Flat steel springs, 30 mm wide and 0.8 mm thick, centre the ankle of a walking machine, and their upper ends must be held down evenly on a flat aluminium face. They lie as a stack of three or as a single leaf, with two M4 screws through them on the centre line, 5 and 19 mm below their top edge, and they should start to flex 24 mm below that edge. The stack pries at its root with about 6 N m at every step, in rain and dust; 20 are needed a year, and nothing limits the height above the springs.

Two screw heads alone would press the springs at two spots and let them lift between and below. A plate over the whole root spreads the force and gives the flexing a straight edge to start from.

It is 30 mm wide like the springs and 24 mm high, so its lower edge lies where the flexing should begin. It is 2 mm thick. Stiffness goes with the cube of thickness, so it is (2 / 0.8)³ = 16 times as stiff as one leaf.

The plate is cut flat by laser from 304 stainless, which needs no coat in the rain. Two 4.5 mm holes clear the M4 screws, and the corners have a 3 mm radius. The same plate serves the stack and the single leaf.

CAD program (CadQuery, mm):

```python
"""Leaf clamp. y counts up from the ankle's pin, so the springs' top edge is at y = 78; the plate lies on the springs at z = 0."""

import cadquery as cq

ANKLE_W = 30
LEAF_W = ANKLE_W
LEAF_ROOT = 54
LEAF_TOP = 78
LEAF_SCREWS = (59, 73)
CLEAR = {3: 3.4, 4: 4.5, 5: 5.5, 6: 6.6, 8: 9}


def leaf_holes(plate):
    return (
        plate.faces(">Z")
        .workplane(origin=(0, 0, 0))
        .pushPoints([(0, y) for y in LEAF_SCREWS])
        .hole(CLEAR[4])
    )


def make_leaf_clamp():
    clamp = (
        cq.Workplane("XY", origin=(0, (LEAF_ROOT + LEAF_TOP) / 2, 0))
        .rect(LEAF_W, LEAF_TOP - LEAF_ROOT)
        .extrude(2)
        .edges("|Z")
        .fillet(3)
    )
    return leaf_holes(clamp)


result = make_leaf_clamp()
```
